A robot's struts end in steel balls. Behind each ball we want a piece that presses on it, so that the joint keeps its angle by friction when nothing drives it.

From the ball's centre, going down: the ball has a diameter of 13.9 mm and a flat pole at 6.6 mm. The socket below its middle is a 14 mm bore with a flat floor at 11.2 mm; in one socket of five the bore widens to 17 mm from 7 mm down. An O-ring, 7 mm inside and 2 mm thick, of 90 Shore rubber, lies on that floor as the spring. Squeezed to 1.5 mm it gives 170 N.

Above its middle the socket is a 14 mm sphere that ends in a rim 12.5 mm across. The ball is pressed against this rim, and so rises about 0.1 mm from the centre that these sizes are taken from. The strut swings up to 40° from the middle of the socket's mouth, and in three sockets of five the mouth leans 35° from the bore. The flat pole swings with the strut.

The strut can also push the ball down with up to 190 N, and the ball must not sink by more than 0.5 mm then. Movement is slow, indoors and without regular greasing. We use 40 a year.

The seat slides on steel with no regular grease, so I turn it from acetal, which is cheap bar and wears slowly.

It fills the bore with 0.1 mm of play at 13.9 mm diameter. The top is a 90° cone rather than a sphere. A cone touches the ball on one circle, about 9.8 mm across, whatever the small errors in either piece. With the strut in line with the bore, that circle clears the ball's flat pole. Between 27° and 63° of lean the flat crosses it and takes away about a seventh of it at most; the rest carries the ball. The flat's blunt edge then slides over the acetal, so the first joints must also show how that wears.

A shoulder at 9.8 mm below the ball's centre squeezes the O-ring to the 1.5 mm that gives 170 N, as the ball rises 0.1 mm to its rim and the seat follows it. With the shoulder at 9.7 mm the ring would keep 1.6 mm, and as its force grows with about the 1.5th power of the squeeze, it would give only 170 × (0.4 / 0.5)^1.5 = 120 N or so. Inside the ring a 7 mm post centres it. The post reaches 11 mm below the ball's centre, and so ends 0.3 mm above the floor once the ball has risen. Under a hard push the seat sinks by that much at most and then stands on solid plastic, so the rubber is not crushed further. Even the whole 190 N would load the post with only 190 / 38.5 = 4.9 MPa.

The friction that results depends on the surfaces, and has to be measured on the first joints.

The part in build123d (millimetres):

```python
"""Ball seat. A cup that an O-ring presses on the ball, so that the joint keeps its place by friction. Origin at the ball's centre."""

import math
from build123d import *

BALL_D = 13.9
BALL_RISE = 0.1  # from the socket's centre to the rim that stops the ball; the seat follows it
SOCKET_DEPTH = 11.2
O_BORE = 7
O_SQUEEZED = 1.5
SEAT_TOP, SEAT_PLAY = 4, 0.3
CHAMFER = 0.4


def half_section(*points):
    """The outline (radius, z) of a turned piece."""
    with BuildSketch(Plane.XZ) as section:
        Polygon(*points, align=None)
    return section.sketch


SEAT_APEX = BALL_D / 2 * math.sqrt(2)
SEAT_SHOULDER, SEAT_BOTTOM = O_SQUEEZED - SOCKET_DEPTH - BALL_RISE, SEAT_PLAY - SOCKET_DEPTH - BALL_RISE

with BuildPart() as seat:
    revolve(half_section((0, SEAT_BOTTOM), (O_BORE / 2, SEAT_BOTTOM), (O_BORE / 2, SEAT_SHOULDER), (BALL_D / 2, SEAT_SHOULDER),
                         (BALL_D / 2, -SEAT_TOP - CHAMFER), (BALL_D / 2 - CHAMFER, -SEAT_TOP), (SEAT_APEX - SEAT_TOP, -SEAT_TOP), (0, -SEAT_APEX)), Axis.Z)

result = seat.part
```
